We need the pad that the left front of a 7.7 kg mapping aircraft lands on. The aircraft comes down flat under a parachute, often still drifting forwards or backwards over stubble and ruts, and the pad mustn't catch.

Take x to the left of the centreline, y aft of the nose, z up from the ground when the aircraft is level. The belly offers a flat seat whose height is z 22 at x 60, y 307. It rises 1 degree outwards and 0.6 degrees towards the nose. The seat reaches from x 15 to 75 and from y 206 to 400, with corners of radius 26 in front and 20 behind on the outer side. The pad's lowest face is to be at z 0.

At rest it carries 34 N; allow ten times that, 340 N, at touchdown. Expect wet grass, grit and sun. 2,000 a year.

The pad has to squash, shed ruts from both ends and lie flat on a slightly tilted seat. I press it from EVA foam in a shut mould; a die-cut block would have square ends that dig in.

The sole is 20 mm wide and 97 mm long, from y 253 to 350. At 340 N that is about 0.18 MPa, soft enough to work the foam and still to be drop-tested. From the sole a ramp climbs 17 mm in each direction: over 33 mm in front, about 27 degrees, and over 44 mm behind, about 21 degrees. Above the ramps a steep rim, about 5 mm high, meets the belly, so there is no feather edge to peel.

The sides lean out from 20 to 24 mm, which also lets the pad leave the mould. The top is cut to the seat's two slopes, so the glue line stays even. At about 24 x 175 mm the glued face is far larger than the sole.

CAD program (FreeCAD, mm):

```python
"""Left cushion."""

import math
import FreeCAD as App
import Part
from FreeCAD import Vector

DRAFT = 1.0
CUSHION_X, CUSHION_WIDE, CUSHION_SOLE, CUSHION_TOP = 60, 24, (253, 350), (220, 394)
CUSHION_SEAT_Z = 22
CUSHION_SEAT_RISE = 0.6


def lean(depth, angle=DRAFT):
    return abs(depth) * math.tan(math.radians(angle))


def oblong(u0, u1, v0, v1, radius, z):
    bend = radius * (1 - math.sqrt(0.5))
    # start, middle and end of each rounded corner, anticlockwise
    bends = [
        (Vector(u0, v0 + radius, z), Vector(u0 + bend, v0 + bend, z), Vector(u0 + radius, v0, z)),
        (Vector(u1 - radius, v0, z), Vector(u1 - bend, v0 + bend, z), Vector(u1, v0 + radius, z)),
        (Vector(u1, v1 - radius, z), Vector(u1 - bend, v1 - bend, z), Vector(u1 - radius, v1, z)),
        (Vector(u0 + radius, v1, z), Vector(u0 + bend, v1 - bend, z), Vector(u0, v1 - radius, z)),
    ]
    edges = []
    for (start, middle, end), following in zip(bends, [*bends[1:], bends[0]]):
        edges.append(Part.Arc(start, middle, end).toShape())
        edges.append(Part.LineSegment(end, following[0]).toShape())
    return Part.Wire(edges)


def cushion_plane():
    """The underside of the left cushion's seat, with its normal up into the belly."""
    normal = Vector(-lean(1), lean(1, CUSHION_SEAT_RISE), 1)
    return App.Placement(Vector(CUSHION_X, sum(CUSHION_TOP) / 2, CUSHION_SEAT_Z),
                         App.Rotation(Vector(0, 0, 1), normal))


def cushion(x, floor, wide, sole, top, ramp):
    """Ramps rise from both ends of the sole to a steep rim that meets the belly."""
    ends = [oblong(x - wide / 2 + 2, x + wide / 2 - 2, *sole, wide / 2 - 3, floor),
            oblong(x - wide / 2, x + wide / 2, *top, wide / 2 - 1, floor + ramp),
            oblong(x - wide / 2 - 1, x + wide / 2 + 1, top[0] - 4, top[1] + 4, wide / 2, floor + ramp + 30)]
    return Part.makeLoft(ends, True, True)


pad = cushion(CUSHION_X, 0, CUSHION_WIDE, CUSHION_SOLE, CUSHION_TOP, 17)
belly = Part.makeBox(80, 260, 60, Vector(-40, -130, 0))
belly.Placement = cushion_plane()

result = pad.cut(belly)
Part.show(result)
```
